A pluggable module is held in its cage by two side flaps. This part slides forward and lifts them when a handle is swung. Millimetres: x from middle, y from front, z from lowest point.

- Nose: 15 wide, underside z 0.6.
- Fixed pins: 1.5 diameter, y 3.3, z 2.3; they guide the part and end its 1.5 stroke.
- Handle pins: 1.4 diameter, starting at y 7.4, z 3.1. They turn 75 degrees about the fixed pins, rising; the first 45 must not move the part.
- Handle cheeks: inner faces x 8.2, each with a 1.5 slot at y 4.35 to 5.85, z above 7.4. Hold the handle shut there by 0.15 of spring.
- Channels: x 8.5 to 9.175, z 2.7 to 8.6, from y 11.3; floor x 7.9 near the flaps.
- Flaps end at y 38.2. Behind, a notch 2.5 high at z 5.65 runs to y 40.5. Lift the flaps to x 9.1 or more.
- Cover: closes the body from below, after this part is in. Its front is at y 9.2, up to z 2.7, with the top edge bevelled by 1 at x 7.5 to 8.5. A block on it, 11.1 wide, reaches forward to y 8.2.
- A slot in the cover on each side, 0.55 deep from z 2.7, runs from y 35.4 to 38.2. Its outer lip at x 8.66 can retain the part.
- Force 25 N in all; 100,000 yearly.

Both flaps must lift together, so one U of 304 strip, 0.5 thick, joins two arms by a crossbar under the nose. A progressive die makes it at this volume.

Slots 1.6 wide run on the fixed pins and stop the part after 1.5. An upright slot for the handle pins would pull it 3.8. The cam slot is therefore an arc about the pivot for 45 degrees, then a ramp.

Each arm is 5.7 high and narrows to a 2.3 tip that passes the notch. The tip dips to the channel floor and rises to a wedge. At rest the wedge's crest is at y 39.5; after the stroke it is at 38.0, just ahead of the flap's end, and the flap stands at about x 9.14. Each tip carries 12.5 N. That is only 11 MPa in plain tension, but the wedge also bends the tip, which must be tested.

A tab on each arm runs behind the lip. A dimple 0.25 high on each side plate crosses the 0.1 gap to the cheek and overlaps it by 0.15, which makes the detent.

The part in CadQuery (millimetres):

```python
"""Latch slider."""

import math

import cadquery as cq

WIDTH = 18.35
LENGTH = 72
STOP_Y = LENGTH - 4.2  # meets the cage's stop tab
LATCH_Y = STOP_Y - 29.6  # the cage's flaps bear here
PLAY = 0.1  # between castings, and round what they hold
SEAM = 2.7
CHIN_Y = 9.2
FLOOR_END = 8.1
CHANNEL_TOP = 8.6
NOTCH_END = LATCH_Y + 2.3
SEAT_HALF = 5.65
GROOVE_DEPTH = 0.55
PIVOT, CAM = (3.3, 2.3), (7.4, 3.1)
PIVOT_D = 1.5
CAM_SLOT = 1.6
PIN_PLAY = 0.1
IDLE, SWING, STROKE = 45, 75, 1.5  # the handle's idle and whole swing, and the slider's stroke
LOST, OVERRUN = 0.08, 0.3  # the ramp makes up for the pin's play, and runs on past it
SLIDER_T, SLIDER_R, SLIDER_Z, PLATE_X, ARM_X = 0.5, 0.5, 0, 8.1, 9.1  # x of the outer faces
PLATE_FRONT, PLATE_END, PLATE_TOP, HEEL_R = 1.5, 8.9, 10.1, 1.5
ARM_Z, ARM_H, TIP_H = (SEAM + CHANNEL_TOP) / 2, 5.7, 2.3
JOG_Y, RAMP_Y, DIP_Y, ARM_END, TIP_END = 9.65, 34.5, 38.3, LATCH_Y - 0.3, NOTCH_END - 0.25
DIP, WEDGE, WEDGE_L, TIP_IN = 0.75, 0.9, 1.05, 0.3  # the dip rides on the pocket's floor, so the wedge lifts the cage's flap to the flank
KEEPER_Y = 37.1
KEEPER_Z = SEAM - GROOVE_DEPTH + PLAY
CROSSBAR_END = FLOOR_END - PLAY  # lets the cover's block pass
DIMPLE, DIMPLE_D, DIMPLE_H = (5.35, 9.1), 0.6, 0.25
ARM_TOP, ARM_FOOT, TIP_TOP, TIP_FOOT = ARM_Z + ARM_H / 2, ARM_Z - ARM_H / 2, ARM_Z + TIP_H / 2, ARM_Z - TIP_H / 2
SLIDER_OUTLINE = [  # y, z: side plate, arm and tip, from the front of the crossbar round to its back
    (PLATE_FRONT, 8.2, 0.5), (3.8, PLATE_TOP, 0.8), (8.4, PLATE_TOP, 0.6), (8.4, ARM_TOP, 0.5), (ARM_END, ARM_TOP, 0.2), (ARM_END, TIP_TOP, 0.2),
    (TIP_END, TIP_TOP, 0.2), (TIP_END, TIP_FOOT, 0.2), (ARM_END, TIP_FOOT, 0.2), (ARM_END, KEEPER_Z, 0.25),
    (KEEPER_Y, KEEPER_Z, 0.25), (KEEPER_Y, ARM_FOOT, 0.25), (PLATE_END, ARM_FOOT, HEEL_R)]
CROSSBAR_BACK = [(SEAT_HALF + 0.3, CROSSBAR_END, 0.3), (SEAT_HALF + 0.3, PLATE_END, 0.3)]  # x, y
ARM_PATH = [  # x, y: the middle of the strip, with its jog, ramp and wedge
    (x - SLIDER_T / 2, y) for x, y in [
        (PLATE_X, PLATE_FRONT), (PLATE_X, JOG_Y), (ARM_X, JOG_Y + ARM_X - PLATE_X), (ARM_X, RAMP_Y),
        (ARM_X - DIP, DIP_Y), (ARM_X - DIP + WEDGE, DIP_Y + WEDGE_L), (ARM_X - DIP + WEDGE - TIP_IN, TIP_END)]]


def outline(shape, corners):
    """A flat shape with rounded corners."""
    points = [cq.Vector(*c[:2]) for c in corners]
    for i, (point, corner) in enumerate(zip(points, corners)):
        radius = corner[2] if len(corner) > 2 else 0
        before = (point - points[i - 1]).normalized()
        after = (points[(i + 1) % len(points)] - point).normalized()
        half_turn = before.getAngle(after) / 2
        setback = radius * math.tan(half_turn)
        start = point - before * setback
        shape = shape.lineTo(start.x, start.y) if i else shape.moveTo(start.x, start.y)
        if radius:
            middle = point + (after - before).normalized() * (radius / math.cos(half_turn) - radius)
            end = point + after * setback
            shape = shape.threePointArc((middle.x, middle.y), (end.x, end.y))
    return shape.close()


def mirrored(half):
    """Corners of one half, and then of the other."""
    return half + [(-x, *rest) for x, *rest in reversed(half) if x]


def strip(path, radius, width):
    """Corners of a strip along a path, whose middle bends with the given radius."""
    points = [cq.Vector(*p) for p in path]
    along = [(b - a).normalized() for a, b in zip(points, points[1:])]
    left, right = [], []
    for i, point in enumerate(points):
        before, after = along[max(i - 1, 0)], along[min(i, len(along) - 1)]
        both = before + after
        side = cq.Vector(-both.y, both.x) * (width / 2 / (1 + before.dot(after)))
        r_left = r_right = 0
        if 0 < i < len(points) - 1:
            bend = math.copysign(width / 2, before.cross(after).z)
            r_left, r_right = radius - bend, radius + bend
        left.append((point.x + side.x, point.y + side.y, r_left))
        right.append((point.x - side.x, point.y - side.y, r_right))
    return left + right[::-1]


def slider_slots():
    """The pivot slot guides and stops the slider. The cam slot is an arc about the pivot, then a ramp."""
    reach = math.dist(PIVOT, CAM)
    rest = math.atan2(CAM[1] - PIVOT[1], CAM[0] - PIVOT[0])

    def swung(angle, out=0):
        a = rest + math.radians(angle)
        return PIVOT[0] + (reach + out) * math.cos(a), PIVOT[1] + (reach + out) * math.sin(a)

    shut, midway, knee, opened = -1, IDLE / 2, IDLE, SWING
    travel = STROKE - PIN_PLAY / 2
    pivot_slot = (
        cq.Workplane("YZ")
        .center(PIVOT[0] + travel / 2, PIVOT[1])
        .slot2D(travel + PIVOT_D + PIN_PLAY, PIVOT_D + PIN_PLAY)
        .extrude(WIDTH)
    )
    r = CAM_SLOT / 2
    arc_slot = (
        cq.Workplane("YZ")
        .moveTo(*swung(shut, r))
        .threePointArc(swung(midway, r), swung(knee, r))
        .tangentArcPoint(swung(knee, -r), relative=False)
        .threePointArc(swung(midway, -r), swung(shut, -r))
        .tangentArcPoint(swung(shut, r), relative=False)
        .close()
        .extrude(WIDTH)
    )
    start = cq.Vector(*swung(knee))
    ramp = cq.Vector(*swung(opened)) + cq.Vector(STROKE + LOST, 0) - start
    ramp_length = ramp.Length + OVERRUN
    middle = start + ramp.normalized() * (ramp_length / 2)
    ramp_slot = (
        cq.Workplane("YZ")
        .center(middle.x, middle.y)
        .slot2D(ramp_length + CAM_SLOT, CAM_SLOT, math.degrees(math.atan2(ramp.y, ramp.x)))
        .extrude(WIDTH)
    )
    return pivot_slot.union(arc_slot.union(ramp_slot))


inner, bend_top = PLATE_X - SLIDER_T, SLIDER_Z + SLIDER_T + SLIDER_R

side = outline(
    cq.Workplane("XY", origin=(0, 0, bend_top)), strip(ARM_PATH, SLIDER_R + SLIDER_T / 2, SLIDER_T)
).extrude(PLATE_TOP)
profile = outline(
    cq.Workplane("YZ"), [(PLATE_FRONT, 0), *SLIDER_OUTLINE, (PLATE_END, 0)]
).extrude(WIDTH)
side = side.intersect(profile).cut(slider_slots())

# crossbar under the nose
crossbar = outline(
    cq.Workplane("XZ", origin=(0, PLATE_FRONT, 0)),
    [(0, SLIDER_Z), (PLATE_X, SLIDER_Z, SLIDER_R + SLIDER_T), (PLATE_X, bend_top + 0.1), (inner, bend_top + 0.1),
     (inner, SLIDER_Z + SLIDER_T, SLIDER_R), (0, SLIDER_Z + SLIDER_T)],
).extrude(PLATE_FRONT - PLATE_END)
crossbar_back = outline(
    cq.Workplane("XY", origin=(0, 0, SLIDER_Z)),
    mirrored([*CROSSBAR_BACK, (inner - SLIDER_R, PLATE_END), (inner - SLIDER_R, CHIN_Y)]),
).extrude(SLIDER_T)
slider = side.union(crossbar).cut(crossbar_back)

# detent dimple
bump, hollow = (
    cq.Workplane(obj=cq.Solid.makeCone(
        DIMPLE_D / 2 + DIMPLE_H, DIMPLE_D / 2, DIMPLE_H, cq.Vector(x, *DIMPLE), cq.Vector(1, 0, 0)))
    for x in (PLATE_X, inner)
)
slider = slider.union(bump).cut(hollow)

result = slider.mirror("YZ", union=True)
```
